The cap on an aircraft's right wing tip is made in two pieces, and this is the rear one. From the main spar's axis (x aft) and the aircraft's centre (y outboard), it butts against the front piece at x 94 and against the wing's end at y 1,858, where the section is 15 % thick with 3 % camber and reaches from x -150 to 342; it may extend to y 2,030. A 6 mm plate on the wing's end, standing 3.1 mm inside the surface, enters the cap to locate it. The wing's taper, which brings the section's nose 4.6 mm aft and its tail 5 mm forward in every 100 mm outboard, should carry on to a blunt end, air loads it with about 50 N, it gets knocked in handling, and 40 are made a year.

Only 40 a year are needed, and the shape is a tapered, cambered hollow with a rounded end, so I print it in resin and spare the mould. It stands on its flat joint face while it is printed.

The wall is 3 mm. That slips over the locating plate with a thin glue line and gives the joint to the front piece a 3 mm rim to bond. The outer end is about 6 mm thick against knocks, and its edge is rounded over the last 8 mm.

The piece starts 0.3 mm off the wing's end, as half of a panel line, and ends at y 2,009. The trailing edge is cut off where it has thinned to 1.6 mm and rounded there, because a sharper resin edge would chip.

The part in CadQuery (millimetres):

```python
"""Right tip tail."""

import math
import cadquery as cq

UPPER, LOWER = 1, -1
JOINT = 0.3  # half the gap at a panel line
BLUNT = 5
SEMI_SPAN = 2009
TIP_CAP_Y = 1858
TIP_CAP_WALL = 3
TIP_JOINT_X = 94  # a tip is longer than the printer: its two pieces are bonded here, and the joint is filled and painted over
CAP_TAIL = 1.6  # the trailing edge of a printed cap
TIP_ROUND = 8


def steps(first, last, count):
    return [first + (last - first) * k / count for k in range(count + 1)]


def between(x, xs, values):
    """The value at x on the straight line through two stations."""
    return values[0] + (values[1] - values[0]) * (x - xs[0]) / (xs[1] - xs[0])


def solve(function, low, high):
    """Where the function passes zero between low and high."""
    rising = function(high) > function(low)
    for _ in range(40):
        middle = (low + high) / 2
        low, high = (low, middle) if (function(middle) > 0) == rising else (middle, high)
    return middle


def smooth(points):
    return cq.Edge.makeSpline(points, parameters=list(range(len(points))))


class Panel:
    """A straight-tapered flying surface with a NACA four-digit thickness: x along the chord, y along the span."""

    def __init__(self, span, noses, chords, thickness, camber=0):
        self.span = span
        self.noses = noses
        self.chords = chords
        self.thickness = thickness
        self.camber = camber

    def nose(self, y):
        return between(y, self.span, self.noses)

    def tail(self, y):
        return self.nose(y) + between(y, self.span, self.chords)

    def point(self, y, f, inset=0, face=UPPER):
        """x and height over the chord, at the fraction f squared of the chord, inset from that face."""
        def outside(f):
            u, chord = f * f, self.tail(y) - self.nose(y)
            half = 5 * self.thickness * (0.2969 * f - 0.126 * u - 0.3516 * u ** 2 + 0.2843 * u ** 3 - 0.1036 * u ** 4)
            return self.nose(y) + chord * u, chord * (half + face * self.camber * u * (1 - u) * (2 + 3.375 * (1 - u)))
        (x, z), (x0, z0), (x1, z1) = outside(f), outside(f - 1e-5), outside(f + 1e-5)
        run = math.hypot(x1 - x0, z1 - z0)
        return x + inset * (z1 - z0) / run, z - inset * (x1 - x0) / run

    def fraction(self, x, y, inset=0, face=UPPER):
        return solve(lambda f: self.point(y, f, inset, face)[0] - x, 0, 1.02)

    def height(self, x, y, inset=0, face=UPPER):
        return self.point(y, self.fraction(x, y, inset, face), inset, face)[1]

    def outline(self, y, inset=0, depth=5, rounded=False):
        """The whole section, drawn in XZ, cut off square or rounded where its tail has thinned to depth."""
        end = solve(lambda x: self.height(x, y, inset, UPPER) + self.height(x, y, inset, LOWER) - depth, (self.nose(y) + self.tail(y)) / 2, self.tail(y))
        upper, lower = ([cq.Vector(x, 0, face * z) for x, z in (self.point(y, f, inset, face) for f in steps(0, self.fraction(end, y, inset, face), 24))] for face in (UPPER, LOWER))
        if rounded:
            middle = (lower[-1] + upper[-1] + cq.Vector(0.85 * depth, 0, 0)) * 0.5
            tail = cq.Edge.makeThreePointArc(lower[-1], middle, upper[-1])
        else:
            tail = cq.Edge.makeLine(lower[-1], upper[-1])
        return cq.Wire.assembleEdges([smooth(lower), tail, smooth(upper)])


WING = Panel((0, SEMI_SPAN), (-235, -143), (665 + BLUNT, 472 + BLUNT), 0.15, 0.03)


def section_at(wire, y):
    """A section that is drawn in XZ, moved out along the span."""
    return wire.moved(cq.Location((0, y, 0)))


def loft(sections):
    return cq.Workplane(obj=cq.Solid.makeLoft(sections))


def make_right_tip_tail():
    """What lies behind the joint of the wing tip."""
    shoulder = SEMI_SPAN - TIP_ROUND
    body = loft([section_at(WING.outline(y, 0, CAP_TAIL, True), y) for y in (TIP_CAP_Y + JOINT, shoulder)])
    end = loft([section_at(WING.outline(shoulder, inset, CAP_TAIL, True), shoulder + out) for out, inset in ((0, 0), (3, 0.5), (6, 2.2), (TIP_ROUND, 4.2))])
    hollow = loft([section_at(WING.outline(y, TIP_CAP_WALL, 1), y) for y in (TIP_CAP_Y - 1, shoulder + 2)])
    behind = cq.Workplane(origin=(TIP_JOINT_X, TIP_CAP_Y - 50, 0)).box(400, 300, 200, centered=(False, False, True))
    return body.union(end).cut(hollow).intersect(behind)


result = make_right_tip_tail()
```
